Design the toothed pulley for a robot's main track; twenty a year.

The belt is section H, 12.7 mm pitch, 76.2 mm wide, and the pulley has 24 teeth. A guide ridge inside the belt, 6 mm wide, reaches 6 mm below the pitch line at mid-width.

Datum: the shaft axis at the belt's middle. Frame plates stand 40 mm to each side. On each plate a round bearing housing, 80 mm in diameter, stands 6 mm in toward you. The shaft is 30 mm, with a parallel key 8 x 7 x 20 mm at the middle. Sleeves 35 mm across hold your hub between faces 22.2 mm apart.

Peak torque is 20 N m, in both directions, at 73 rpm. Grit and water get between belt and teeth. Keep it light.

The belt is wider than the free space between the housings, so the rim has to run over them. I make it 78 mm wide, 1 mm clear of each plate, and dish it from both sides to 85.4 mm. That passes the 80 mm housings with 2.7 mm all round and leaves 2.5 mm of metal under the teeth.

The ridge needs a groove 7 mm wide, down to a radius of 41.7 mm. That is deeper than the rim's inside, so the web has to stand right under it. The web is the 22 mm hub carried outward, and eight 18.5 mm holes lighten it.

The key takes 20 / 0.015 = 1,333 N on about 36 mm² of straight flank, or 37 MPa. 6061 is enough.

Turning gives the body. The holes are drilled, the keyway broached and the teeth hobbed right across, which suits twenty a year. Hard anodising, 25 µm, resists the grit.

The part in CadQuery (millimetres):

```python
"""Main pulley."""

import math
import cadquery as cq

PITCH = 12.7
SMALL_TEETH = 24
SMALL_R = SMALL_TEETH * PITCH / math.tau
BELT_LAND = -0.7
GROOVE_FLOOR = -3.3
RIDGE_W, RIDGE_H = 6, 6  # guide ridge inside each belt
PULLEY_RIM = 2.5
GROOVE_W = 4.6
MAIN_PULLEY_W = 78
MAIN_HUB = 22
SHAFT = 30
KEY_W, KEY_DEPTH = 8, 3.3  # DIN 6885 for the 30 shaft: width, depth in hub
EDGE = 0.5


def pulley_profile(pitch_r, width, hub, bore):
    """Dished from both sides down to the hub's width."""
    rim, groove, dish = pitch_r + BELT_LAND, RIDGE_W / 2 + 0.5, round(2 * (pitch_r + GROOVE_FLOOR - PULLEY_RIM), 1) / 2
    upper = [
        (bore / 2, hub / 2 - EDGE),
        (bore / 2 + EDGE, hub / 2),
        (dish, hub / 2),
        (dish, width / 2 - EDGE),
        (dish + EDGE, width / 2),
        (rim - EDGE, width / 2),
        (rim, width / 2 - EDGE),
        (rim, groove + EDGE),
        (rim - EDGE, groove),
        (pitch_r - RIDGE_H - 0.8, groove),
    ]
    return upper + [(r, -z) for r, z in reversed(upper)]


def pulley_grooves(pitch_r, teeth):
    floor = pitch_r + GROOVE_FLOOR
    flank = [(floor - 0.03, GROOVE_W / 2 - 0.05), (floor + 0.25, 2.45), (floor + 1.1, 2.7), (floor + 2.8, 3.35)]
    groove = (
        cq.Workplane("XY")
        .polyline([(r, -w) for r, w in flank] + flank[::-1])
        .close()
        .extrude(MAIN_PULLEY_W, both=True)
        .val()
    )
    return cq.Workplane("XY").polarArray(0, 0, 360, teeth).eachpoint(lambda loc: groove.moved(loc))


profile = pulley_profile(SMALL_R, MAIN_PULLEY_W, MAIN_HUB, SHAFT)

keyway = cq.Workplane("XY").box(SHAFT / 2 + KEY_DEPTH, KEY_W, 200, centered=(False, True, True))
holes = cq.Workplane("XY").polarArray(30, 22.5, 360, 8).circle(9.25).extrude(MAIN_PULLEY_W, both=True)

result = (
    cq.Workplane("XZ")
    .polyline(profile)
    .close()
    .revolve(360, (0, 0, 0), (0, 1, 0))
    .cut(pulley_grooves(SMALL_R, SMALL_TEETH))
    .cut(keyway)
    .cut(holes)
)
```
